- Job: a side wall that holds up one end of the sensor plate at the front of an underwater crawler. One piece should serve left and right.
- Datum: the lower rear fixing; (forward, up) in mm.
- Frame: a flat aluminium face. Metal sleeves 15.9 mm in diameter, with 24 mm heads, stand out of it at (0, 0), (65, 0), (110, 0) and (0, 75).
- Sensor plate: rests at up 395, with M5 screws from above at forward 275 and 325. It brings 45 N.
- Small sensors: M5 screws at forward 162, up 85, 110, 185 and 212.
- A foam block's 24 mm spacer passes through at (0, 135). The block lies 18 mm off the frame's face. Its next spacer, at (0, 295), and the foam blocks on top, which begin at up 350 and reach forward to 39, must stay clear of the wall.
- A camera at (300, 323) looks out sideways.
- Seawater, sun on deck, knocks.
- 24 a year.

The 18 mm gap behind the foam block allows a 15 mm plate. HDPE does not corrode, takes knocks and is milled from sheet in one outline. The holes in its faces go straight through, so the same piece fits both sides.

A tall rear part stands on the frame, and an arm 34 mm deep reaches forward under the sensor plate. Its underside lies at up 361, above the camera's level line. A 120 mm radius thickens the arm towards its root.

HDPE moves with temperature: 110 mm over 30 K changes by about 0.6 mm. Of the sleeves' four holes, only the one at the datum is therefore round. The other three are slots 2 mm longer than their 16 mm width, and they point at it, so on its sleeves the cheek can grow but not rock. The hole for the foam block's spacer leaves room for this too: 135 mm over 30 K changes by about 0.7 mm, and a 25 mm hole would leave only 0.5 mm around the 24 mm spacer. It is therefore 27 mm wide, which leaves 1.5 mm.

Screws would strip in a plastic edge. The top edge has two M8 threads, 17 mm deep, for metal M5 inserts. Three round windows pierce the plate.

The part in build123d (millimetres):

```python
"""Cheek. X runs to the rear, Y up and Z through the thickness; the brief's datum lies at (-310, 275)."""

from build123d import *

UP = (0, 0, 1)  # these three are named for the crawler; on this part UP points out of the face,
LEFT = (1, 0, 0)  # LEFT to the rear
REAR = (0, 1, 0)  # and REAR up, out of the top edge
SIDES = (1, -1)  # rear, front insert
UNDER = (Align.CENTER, Align.CENTER, Align.MAX)
PORT, LINK_THREAD, TETHER_THREAD, DRIVE_THREAD = 11.11, 12.7, 15.88, 19.05  # 7/16-20, 1/2-20, 5/8-18 and 3/4-16 UNF; this part has none of them
PITCH = {2: 0.4, 3: 0.5, 4: 0.7, 5: 0.8, 6: 1, 8: 1.25, 10: 1.5, PORT: 1.27, LINK_THREAD: 1.27, TETHER_THREAD: 1.411, DRIVE_THREAD: 1.588}
CORE = {2: 1.6, 3: 2.5, 4: 3.3, 5: 4.2, 6: 5, 8: 6.8, 10: 8.5, PORT: 9.9, LINK_THREAD: 11.5, TETHER_THREAD: 14.5, DRIVE_THREAD: 17.5}
CLEAR = {2: 2.4, 3: 3.4, 4: 4.5, 5: 5.5, 6: 6.6, 8: 9, 10: 11}
INSERT_L = 15
TUBE = 40
HALF = TUBE / 2
RAIL_X = 265
HOOP_Y = 310
LOW_Z = 275
FRAME_X = RAIL_X + HALF
CRUSH_D = {8: 12, 10: 16}
CHEEK_BOLTS = [(-420, LOW_Z), (-375, LOW_Z)]
CORNER_BOLTS = [(-HOOP_Y, LOW_Z), (-HOOP_Y, 350)]  # the sleeves at the datum and 75 above it
SIDE_FLOAT_X = 303
SIDE_FLOAT_Z = 490
SIDE_BOLT_DZ = 80
SPACER = [(24, 0, SIDE_FLOAT_X - FRAME_X)]
CHEEK_T, CHEEK_TOP, CHEEK_ARM_Z, CHEEK_FRONT, CHEEK_NOSE, CHEEK_R_OUT, CHEEK_R_IN = 15, 670, 636, -490, -660, 265, 120
CHEEK_WINDOWS = [(-414, 537, 72), (-466, 604, 36), (-506, 627, 20)]
CHEEK_SMALL_Y, CHEEK_SMALL_ZS = -472, (487, 460, 385, 360)
CHEEK_SLOTS, CHEEK_SLOT_PLAY = [(*p, 0) for p in CHEEK_BOLTS] + [(*CORNER_BOLTS[1], 90)], 2  # they point at the round hole in the corner, so that the cheek can swell but not rock
RACK_Y = -610
RACK_SCREW_DY = 25


def place(origin, out=UP, along=None):
    """A place whose Z points out and whose X runs along."""
    return Plane(origin=tuple(origin), x_dir=along or (REAR if abs(out[0]) > 0.9 else LEFT), z_dir=out).location


def level(points, z):
    return [(x, y, z) for x, y in points]


def drill(points, d, depth, out=UP):
    """Holes into the piece being built, from a face that looks out."""
    with Locations(*[place(p, out) for p in points]):
        Cylinder(d / 2, depth, align=UNDER, mode=Mode.SUBTRACT)


def tap(points, d, depth, out=UP):
    """Blind threads, drilled three pitches deeper."""
    drill(points, d, depth, out)
    drill(points, CORE[d], depth + 3 * PITCH[d], out)


def outline(corners):
    """A sketch through corners (x, y), rounded where they are (x, y, radius)."""
    with BuildSketch() as sketch:
        Polygon(*[c[:2] for c in corners], align=None)
        for x, y, *radius in corners:
            if radius:
                fillet(sketch.vertices().sort_by_distance((x, y, 0))[0], radius[0])
    return sketch.sketch


INSERT_YS = [RACK_Y + t * RACK_SCREW_DY for t in SIDES]

foot, back = LOW_Z - HALF, HALF - HOOP_Y
with BuildPart() as part:
    extrude(outline([(CHEEK_FRONT, foot, 3), (back, foot, 3), (back, CHEEK_TOP, CHEEK_R_OUT), (CHEEK_NOSE, CHEEK_TOP), (CHEEK_NOSE, CHEEK_ARM_Z, 3),
                     (CHEEK_FRONT, CHEEK_ARM_Z, CHEEK_R_IN)]), CHEEK_T, dir=UP)
    for y, z, d in CHEEK_WINDOWS:
        drill([(y, z, CHEEK_T)], d, CHEEK_T)
    drill([(-HOOP_Y, SIDE_FLOAT_Z - SIDE_BOLT_DZ, CHEEK_T)], SPACER[0][0] + 3, CHEEK_T)  # 1.5 all round, since the cheek swells by 0.7 here
    drill(level(CORNER_BOLTS[:1], CHEEK_T), CRUSH_D[10], CHEEK_T)
    with BuildSketch():
        with Locations(*[Location((y, z), angle) for y, z, angle in CHEEK_SLOTS]):
            SlotCenterToCenter(CHEEK_SLOT_PLAY, CRUSH_D[10])
    extrude(amount=CHEEK_T, mode=Mode.SUBTRACT)
    drill([(CHEEK_SMALL_Y, z, CHEEK_T) for z in CHEEK_SMALL_ZS], CLEAR[5], CHEEK_T)
    tap([(y, CHEEK_TOP, CHEEK_T / 2) for y in INSERT_YS], 8, INSERT_L + 2, REAR)

result = part.part
```
